Blade for a two-bladed, 1,372 mm drone rotor that turns clockwise seen from above. Two of these rotors are on each aircraft, so 80,000 blades a year.

- The blade folds about a fixed steel bush, 13.97 mm outside, parallel to the shaft and 36 mm from it.
- Friction washers, 34 mm across, bear above and below; the space between them is 13 mm. The neighbouring blade's pivot is 72 mm away.
- Each rotor must lift 126 N at 1,770 rpm for 8 N m, and 179 N at 2,100 rpm for 12 N m.
- The blade must not twist itself unstable below 2,820 rpm, the motor's no-load speed on a full battery (58.8 V).
- Rain, dust, fertiliser, sun.
- Blades are replaced in the field, and pairs must match closely.

Pairs match best when they come from one mould, so the blade is injection-moulded PA6-GF30. It reaches 650 mm from its pivot and weighs about 0.30 kg. At 2,100 rpm it pulls some 4.2 kN, about 16 MPa in the root.

The chord grows to 94 mm at 145 mm from the pivot and falls to 40 mm at the tip. Pitch falls from 19° to 7°, as the air speed rises outward. Thickness stays near 7 mm to 400 mm out, then thins to 2.6 mm.

Twist is the danger in soft nylon. Outboard, the sections are thickest at a fifth of the chord, near where the lift acts, so lift twists them less. At 6.4 mm thick instead of 7, and thinner in proportion elsewhere, I estimate that the blade would turn unstable near 2,750 rpm, 70 rpm short of the no-load speed. Stiffness against twist grows with the cube of the thickness and mass only in proportion, so the extra tenth raises the estimate by about a tenth, to some 3,000 rpm. That is 180 rpm above the no-load speed, and it needs a test. The blade rises 2.6° outward, so its own pull bends it down against the lift.

The eye is 46 mm across and 13 mm thick, with a 14.15 mm hole. Ring grooves thin the plastic and leave a hub and a land for the washers.

The part in build123d (millimetres):

```python
"""Upper blade cw."""

from functools import cache
from math import cos, radians, sqrt, tan
from build123d import *

ROTOR_D = 1372
BLADE_X = 36
EYE_D = 46
EYE_T = 13
BUSH_D = 14
EYE_GROOVES = [(10.5, 13.8), (17, 20.3)]  # the washers bear on the hub and on the land between these
BLADE_CONE = 2.6
BLADE_LAND = 0.9
BLADE = [(4, 42, 6.6, 0.45, 0), (20, 42, 6.6, 0.45, 0), (35, 45, 6.6, 0.45, 4), (60, 56, 6.8, 0.4, 13), (100, 82, 7, 0.35, 19), (145, 94, 7, 0.32, 18),
         (210, 89, 7, 0.3, 15), (300, 77, 7, 0.27, 12), (400, 65, 6.9, 0.23, 10), (500, 55, 5.9, 0.2, 8.5), (590, 47, 4.2, 0.2, 7.5), (ROTOR_D / 2 - BLADE_X, 40, 2.6, 0.2, 7)]
CUT = Mode.SUBTRACT


def pins(points, d, z0, z1, draft=0, on=Plane.XY):
    """Round pins, d across at z0 and narrowing toward z1."""
    height = abs(z1 - z0)
    planes = [Plane(on.from_local_coords((x, y, z0)), x_dir=on.x_dir, z_dir=on.z_dir * (z1 - z0)) for x, y in points]
    if draft:
        return [Solid.make_cone(d / 2, d / 2 - height * tan(radians(draft)), height, p) for p in planes]
    return [Solid.make_cylinder(d / 2, height, p) for p in planes]


CENTRE = [(0, 0)]


def bosses(points, d, z0, z1, draft=0, on=Plane.XY):
    add(pins(points, d, z0, z1, draft, on))


def holes(points, d, z0, z1, draft=0, on=Plane.XY):
    add(pins(points, d, z0, z1, draft, on), mode=CUT)


def spun(profile, on=Plane.XY):
    """A profile of (radius, z) points, revolved."""
    section = Face(Wire.make_polygon([on.from_local_coords((r, 0, z)) for r, z in profile]))
    return Solid.revolve(section, 360, Axis(on.origin, on.z_dir))


def turned(profile, on=Plane.XY, mode=Mode.ADD):
    add(spun(profile, on), mode=mode)


def blade_line(x, pitch, gain):
    """Height and slope of the chord at a station."""
    return max(x - BLADE[2][0], 0) * tan(radians(BLADE_CONE)), tan(radians(pitch * gain))


def blade_section(x, chord, thickness, crest, pitch, gain):
    rise, slope = blade_line(x, pitch, gain)
    width, stations = chord * cos(radians(pitch * gain)), (0, 0.02, 0.07, 0.16, 0.3, 0.48, 0.68, 0.86, 1)
    teardrop = lambda c: sqrt(c / crest) * ((1 - c) / (1 - crest)) ** ((1 - crest) / crest / 2)
    fullness = lambda c: 1 - abs(1 - teardrop(c)) ** (10 * crest - 1)
    skins = [[Vector(x, y, rise + slope * y + s * BLADE_LAND / 2 + share * (thickness - BLADE_LAND) * fullness(c))
              for c in stations for y in [width * (0.5 - c)]] for s, share in ((1, 0.6), (-1, -0.4))]
    spacing = [c ** 0.75 for c in stations]
    return Face(Wire([*(Edge.make_spline(skin, parameters=spacing) for skin in skins), *(Edge.make_line(skins[0][k], skins[1][k]) for k in (0, -1))]))


@cache
def blade(gain):
    """Turns anticlockwise from above, with its leading edge toward +y."""
    with BuildPart() as piece:
        loft([blade_section(*row, gain) for row in BLADE])
        for s in (1, -1):
            bosses(CENTRE, EYE_D, 0, s * EYE_T / 2, 2, Plane.XY.rotated((0, 0, 180)))
        for s in (1, -1):
            for inner, outer in EYE_GROOVES:
                turned([(inner, s * EYE_T / 2), (inner + 0.2, s * 2.3), (inner + 0.5, s * 2), (outer - 0.5, s * 2), (outer - 0.2, s * 2.3), (outer, s * EYE_T / 2)], mode=CUT)
            holes(CENTRE, BUSH_D + 0.15, 0, s * EYE_T / 2, -0.6)
    return piece.part


piece = blade(1)
about = Plane.XZ

with BuildPart() as other:
    mirror(piece, about)

result = other.part
```
